Two of these carry and drive a 30 g solar toy on smooth floors; 400,000 a year. Each is pushed by a child on the smooth end of a steel axle, 1.2 mm in diameter, which stands 5 mm out of the gearbox wall and 14 mm above the floor.

The wheel must not touch the wall, and must stay within 10 mm of it. No wire end may be left exposed.

The fit is the hard part:
- one wheel alone must carry 2 mN m without slipping;
- the gears can't be turned from the wheels, and their teeth give way at about 35 mN m. When the toy is pushed along by hand, both wheels together must slip well before that;
- putting a wheel on must take less than 25 N, or parts inside shift along the axle.

The axle's height makes the wheel 28 mm across. It is moulded in ABS, dished, with a 1.1 mm web and a 5 mm tread.

The hub's bore is 4.4 mm deep. Most of it only guides, with 0.12 mm of play. Three narrow ribs, 1 mm long and 0.08 tight, grip the axle's end. I estimate 18 N to push it on, which makes 18 × 0.6 mm = 11 mN m a wheel. That is five times the 2 asked, and 22 for the pair, under the teeth's 35. Longer ribs would raise both the push and the slip torque. The grip needs a test on moulded samples.

The bore is blind: 1.1 mm of web and a 0.8 mm cap cover the wire's end. The hub stops 0.6 mm short of the gearbox.

Four holes of 6.2 mm and four of 2.3 lighten the face. Four ribs behind the web stand at 29° to the large holes, so that they pass between all the holes.

The part in build123d (millimetres):

```python
"""Drive wheel."""

import math
from build123d import *

DRAFT = 1  # degrees, on faces along a mould's pull
RIB = 1.1
TIGHT = 0.08  # interference of the bore's three ribs on the axle, on the diameter
LEAD_IN = 0.3
CLOSE_PLAY = 0.12  # play of the rest of the bore on the axle, on the diameter
WHEEL_D, WHEEL_W, WHEEL_EDGE, WHEEL_WALL = 28, 5, 0.9, 1.1
WHEEL_FACE_X = 28.1
CAP_D, CAP_H = 9.6, 0.8
HOLE_CIRCLE_D, LARGE_HOLE_D, SMALL_HOLE_D, HOLES = 17.6, 6.2, 2.3, 4
WHEEL_RIB_H, WHEEL_RIB_ANGLE = 2.3, 29
WHEEL_HUB_D, WHEEL_HUB_L, WHEEL_GRIP_L = 3.6, 5.5, 1
AXLE_D, AXLE_L = 1.2, 54
ON_FLOOR = (Align.CENTER, Align.CENTER, Align.MIN)
HANGING = (Align.CENTER, Align.CENTER, Align.MAX)
SLOPE = math.tan(math.radians(DRAFT))


def rounded_outline(corners):
    """A polygon of corners (u, v, radius); radius 0 stays sharp."""
    with BuildSketch() as sketch:
        Polygon(*[(u, v) for u, v, _ in corners], align=None)
        for u, v, radius in corners:
            if radius:
                fillet(sketch.vertices().sort_by_distance((u, v, 0))[0], radius)
    return sketch.sketch


def bore_cutter(d, z0, z1, mouths):
    """A bore from z0 to z1 with a lead-in at the heights listed in mouths."""
    lead = min(LEAD_IN, d / 6)
    start = [(d / 2 + lead, z0), (d / 2, z0 + lead)] if z0 in mouths else [(d / 2, z0)]
    end = [(d / 2, z1 - lead), (d / 2 + lead, z1)] if z1 in mouths else [(d / 2, z1)]
    with BuildPart() as bore:
        with BuildSketch(Plane.XZ):
            Polygon((0, z0), *start, *end, (0, z1), align=None)
        revolve(axis=Axis.Z)
    return bore.part


def gripping_bore(d, mouth, floor, grip_l):
    """A socket for a solid pin of diameter d. It guides with play; over the last grip_l three narrow ribs are TIGHT on the pin.
    They bed in, so that the grip varies little with the sizes. One rib lies toward -y."""
    r, crest, ramp = (d + CLOSE_PLAY) / 2, (d - TIGHT) / 2, 0.6
    with BuildPart() as ribs:
        with BuildSketch(Plane.XZ):
            Polygon((crest, floor), (crest, floor - grip_l), (r + 0.05, floor - grip_l - ramp), (r + 0.05, floor), align=None)
        revolve(axis=Axis.Z)
        with BuildSketch(Plane.XY.offset(mouth)):
            with PolarLocations(r, 3, -90):
                Rectangle(r, d / 4)
        extrude(amount=floor - mouth, mode=Mode.INTERSECT)
    with BuildPart() as bore:
        add(bore_cutter(2 * r, mouth, floor, [mouth]))
        add(ribs.part, mode=Mode.SUBTRACT)
    return bore.part


def dished_wheel(d, width, web):
    """A wheel's web and rim; the outer face is z = 0, the dish opens to -z."""
    r, lean = d / 2, width * SLOPE / 2
    rim = r - web - lean
    with BuildPart() as wheel:
        section = rounded_outline([(0, 0, 0), (0, -web, 0), (rim - lean, -web, 0.4), (rim + lean, -width, 0),
                                   (r, -width, 0.3), (r - lean * 1.2, 0, WHEEL_EDGE)])
        revolve(Plane.XZ * section, Axis.Z)
    return wheel.part


bore_depth = WHEEL_FACE_X - AXLE_L / 2
with BuildPart() as wheel:
    add(dished_wheel(WHEEL_D, WHEEL_W, WHEEL_WALL))
    Cylinder(CAP_D / 2, CAP_H, align=ON_FLOOR)
    fillet(wheel.edges().sort_by(Axis.Z)[-1], 0.6)
    for d, start in ((LARGE_HOLE_D, 0), (SMALL_HOLE_D, 180 / HOLES)):
        with PolarLocations(HOLE_CIRCLE_D / 2, HOLES, start):
            Hole(d / 2)
    mouths = wheel.edges().filter_by(GeomType.CIRCLE).filter_by_position(Axis.Z, -0.01, 0.01)
    fillet([e for e in mouths if e.radius < LARGE_HOLE_D / 2 + 0.1], 0.45)
    Cone(WHEEL_HUB_D / 2 - WHEEL_HUB_L * SLOPE, WHEEL_HUB_D / 2, WHEEL_HUB_L, align=HANGING)
    for k in range(HOLES // 2):
        with BuildSketch(Plane.XY.offset(-WHEEL_WALL)):
            Rectangle(WHEEL_D - WHEEL_WALL, RIB, rotation=WHEEL_RIB_ANGLE + k * 360 / HOLES)
        extrude(amount=-WHEEL_RIB_H)
    # The ribs are short to limit their grip; forced round, both wheels slip before the gears' teeth give
    add(gripping_bore(AXLE_D, -WHEEL_HUB_L, -bore_depth, WHEEL_GRIP_L), mode=Mode.SUBTRACT)

result = wheel.part
```
